This seal goes under the service lid on the back of a robot arm's elbow. It keeps wiping water out and leads the vacuum ejector's exhaust straight outside, not into the housing.

Take the window's centre as datum. The window is 66 × 44 with 7 mm corners; the lid is 78 × 62 with 6 mm corners, 1.5 mm aluminium. M3 screws sit at (±26, ±26), each inside a metal ring 6 mm across and 1 mm high that stops the lid. The ejector's top is flush with the sealing face and covers x = −31 to −7, y = −16 to 20. Its exhaust, 8 mm across, leaves through the lid at (−19, −6). The lid comes off for service, and the seal should stay in place. Quantity: 600 a year.

The rings leave a 1 mm gap, so the seal starts at 1.5 mm and is squeezed by a third. Soft closed-cell EPDM foam does that without bowing a thin lid and doesn't soak up water. It is self-adhesive, so it stays put when the lid comes off, and it is laser-cut flat, which needs no tool.

The frame fills the band between lid edge and window. At the screws that band would leave only about 1 mm of foam inside each ring, so tabs 11 mm wide widen it to 2.4 mm there, beside a 6.2 mm hole. The added 1.5 mm hangs over the window: it keeps the thin strip from tearing, but doesn't seal. What seals at a screw is the 0.9 mm that lies on the housing inside the ring, and 1.9 mm outside it.

A further tab, 14 mm wide, runs in from the left side to the exhaust. It lies on the flush top of the ejector and seals round a 9.2 mm hole, so the exhaust goes through the lid and one piece does both jobs.

The model, in build123d:

```python
"""Elbow gasket."""

import math
from build123d import *

GASKET = 1.5
LID_RING = 6


def corners(a, b, at=(0, 0)):
    return tuple((at[0] + i * a, at[1] + j * b) for i, j in ((1, 1), (-1, 1), (-1, -1), (1, -1)))


def shifted(rows, at):
    return tuple((u + at[0], v + at[1], *rest) for u, v, *rest in rows)


WINDOW_CORNER = 7
BACK_LID = (78, 62)
BACK_WINDOW = (66, 44)
BACK_SCREWS = corners(26, 26)
EJECTOR_AT = (-19, 2)
EXHAUST = 8
EXHAUST_AT = (0, -8)


def outline(circles, inset=0, plane=Plane.XY):
    """The taut line anticlockwise round circles (u, v, radius); a negative radius is a hollow."""
    rounds = [(Vector(u, v), r - inset) for u, v, r in circles]
    normals = [math.atan2((b - a).Y, (b - a).X) - math.acos((r - s) / (b - a).length) for (a, r), (b, s) in zip(rounds, rounds[1:] + rounds[:1])]

    def on(k, angle):
        centre, r = rounds[k % len(rounds)]
        return plane.from_local_coords(centre + Vector(math.cos(angle), math.sin(angle)) * r)
    edges = []
    for k, (_, r) in enumerate(rounds):
        sweep = math.copysign((math.copysign(1, r) * (normals[k] - normals[k - 1])) % math.tau, r)
        edges += [Edge.make_three_point_arc(on(k, normals[k - 1]), on(k, normals[k - 1] + sweep / 2), on(k, normals[k])), Edge.make_line(on(k, normals[k]), on(k + 1, normals[k]))]
    return Wire(edges)


def rounded(width, height, r, at=(0, 0)):
    return tuple((u, v, r) for u, v in corners(width / 2 - r, height / 2 - r, at))


LID_EXHAUST = shifted([EXHAUST_AT], EJECTOR_AT)


def on(body, *places):
    return [(body, place) for place in places]


circles = rounded(*BACK_LID, 6)
opening = outline(rounded(*BACK_WINDOW, WINDOW_CORNER))
screws = BACK_SCREWS
exhausts = LID_EXHAUST

edge, holes = outline(circles), [*((at, LID_RING) for at in screws), *((at, EXHAUST + 1) for at in exhausts)]
with BuildPart() as piece:
    with BuildSketch():
        add(Face(edge))
        add(Face(opening), mode=Mode.SUBTRACT)
        for at, d in holes:
            SlotCenterPoint((Vector(at) + edge.closest_points(at)[0]) / 2, at, d + 5)
        add(Face(edge), mode=Mode.INTERSECT)
        for at, d in holes:
            with Locations(at):
                Circle(d / 2 + 0.1, mode=Mode.SUBTRACT)
    extrude(amount=GASKET)

result = piece.part
```
